Ten times a year we need the plate that joins a boxing machine's left arm to its 136 mm plastic shoulder wheel and also ends the arm's swing. From the shoulder axis and the wheel's outer face, with angles from the arm's direction toward the back, the wheel has M6 threads at 50 mm radius at -62, 40, 105 and 155 degrees and a 42 mm bearing to be kept in, round a fixed 34 mm hub; the arm's 25 mm tube starts 50 mm down the arm, its axis 14 mm out; a spring pin with a 5 mm spigot, pulled with 111 N, sits 94 down and 38 forward, and a 4 mm rope-keeper dowel 39.7 back. A fixed 20 mm rubber buffer, 48 mm above the axis and level with the plate, must stop the arm at 6 and 90 degrees forward of hanging, and the arm brings up to 100 N m, sideways or against the stop.

One flat piece can be arm root, bearing cover and end stop at once, so I laser-cut it from 8 mm S355. It is painted after the tube and the spring pin are welded on.

The tube rests on the edges of a 21.9 mm slot, open toward the elbow. It sinks 6.5 mm into the plate and gets a long weld on both sides. Across the slot's start some 70 mm of plate remains, and the sideways moment there, 94 N m, gives 94,000/(70 × 8²/6) = 126 MPa.

A sector is cut away along the buffer's path, and its two edges are the stops. At 100 N m the buffer is pressed with 2.1 kN, edge on to the plate, where it is strongest. A ring of 30 mm radius stays whole inside that sector. Its 36 mm bore passes the hub and still overlaps the bearing by 3 mm. The four screw holes are countersunk. The dowel's hole is 3.97 mm for a press fit, which a laser can't hold in 8 mm steel, so it is left out of the laser's cut, and drilled and reamed after painting.

The part in FreeCAD (millimetres):

```python
"""Left arm plate."""

import math
import FreeCAD as App
import Part
from FreeCAD import Vector

GUARD_SWING = 8
M6_HOLE = 6.6
M6_SINK = 13.6
RING_SHOULDER_D = 36
WHEEL_FACE = -14
ARM_SCREW_R, ARM_SCREW_ANGLES = 50, (-62, 40, 105, 155)
STOP_R = 48
OVERTRAVEL = 2
STOP_BUFFER = (20, 12, 8)  # outside, bore and length
STROKE = 80
QUADRANT_R = 32
RIM = 5
KEEPER_D = 4
KEEPER_HOLE = 3.97
KEEPER_GAP = 0.7
ARM_PLATE_T = 8
ARM_TUBE_D = 25
ARM_TUBE_FROM = 50
ARM_SEAT = 50
ARM_PLATE_R = 30
ANCHOR_AT = (94, -38)
HOOK_HOLE = 5.2


def polar(radius, angle):
    return radius * math.cos(math.radians(angle)), radius * math.sin(math.radians(angle))


def belt(circles):
    """The outline of a band drawn tight round circles (centre, radius) that are listed anticlockwise."""
    ways = [math.degrees(math.atan2(b[1] - a[1], b[0] - a[0]) - math.acos((ra - rb) / math.dist(a, b))) for (a, ra), (b, rb) in zip(circles, circles[1:] + circles[:1])]
    arcs = []
    for (centre, radius), come, go in zip(circles, ways[-1:] + ways, ways):
        sweep = (go - come) % 360
        arcs.append([Vector(*centre) + Vector(*polar(radius, come + part * sweep)) for part in (0, 0.5, 1)])
    edges = []
    for one, other in zip(arcs, arcs[1:] + arcs[:1]):
        edges.append(Part.Arc(*one).toShape())
        edges.append(Part.LineSegment(one[2], other[0]).toShape())
    return Part.Face(Part.Wire(edges))


def fan(start, end, width):
    """What a bar of that width, lying from the origin outward, sweeps between two angles."""
    corners = [Vector(0, 0, 0)] + [Vector(*polar(200, a)) for a in (start, (start + end) / 2, end)]
    swept = Part.Face(Part.makePolygon(corners + corners[:1]))
    return swept.makeOffset2D(width / 2)


def keeper_r(radius):
    return radius + RIM + KEEPER_GAP + KEEPER_D / 2


screws, ends = [polar(ARM_SCREW_R, a) for a in ARM_SCREW_ANGLES], (180 + GUARD_SWING - OVERTRAVEL, 180 + GUARD_SWING + STROKE + OVERTRAVEL)
outline = belt([(polar(STOP_R + 4, ends[1] + 10), 12), (ANCHOR_AT, 9), ((ARM_TUBE_FROM + ARM_SEAT - 6, 14), 6), *[(screw, 12) for screw in screws[2:]], (polar(STOP_R + 2, ends[0] - 12), 12)])
buffer_way, seat = fan(*ends, STOP_BUFFER[0]), 2 * math.sqrt((ARM_TUBE_D / 2)**2 - (WHEEL_FACE + ARM_PLATE_T)**2)

up = Vector(0, 0, ARM_PLATE_T)
plate = outline.extrude(up)
plate = plate.cut(buffer_way.extrude(up))  # its two edges are the shoulder's stops
plate = plate.fuse(Part.makeCylinder(ARM_PLATE_R, ARM_PLATE_T)).removeSplitter()

plate = plate.cut(Part.makeCylinder(RING_SHOULDER_D / 2, ARM_PLATE_T))  # keeps the outer bearing in
plate = plate.cut(Part.makeCylinder(HOOK_HOLE / 2, ARM_PLATE_T, Vector(*ANCHOR_AT)))
plate = plate.cut(Part.makeCylinder(KEEPER_HOLE / 2, ARM_PLATE_T, Vector(0, keeper_r(QUADRANT_R), 0)))
plate = plate.cut(Part.makeBox(2 * ARM_SEAT, seat, ARM_PLATE_T, Vector(ARM_TUBE_FROM, -seat / 2, 0)))  # the tube lies on this slot's edges

for x, y in screws:
    plate = plate.cut(Part.makeCylinder(M6_HOLE / 2, ARM_PLATE_T, Vector(x, y, 0)))
    plate = plate.cut(Part.makeCone(M6_SINK / 2, 0, M6_SINK / 2, Vector(x, y, ARM_PLATE_T), Vector(0, 0, -1)))

result = plate.removeSplitter()
Part.show(result)
```
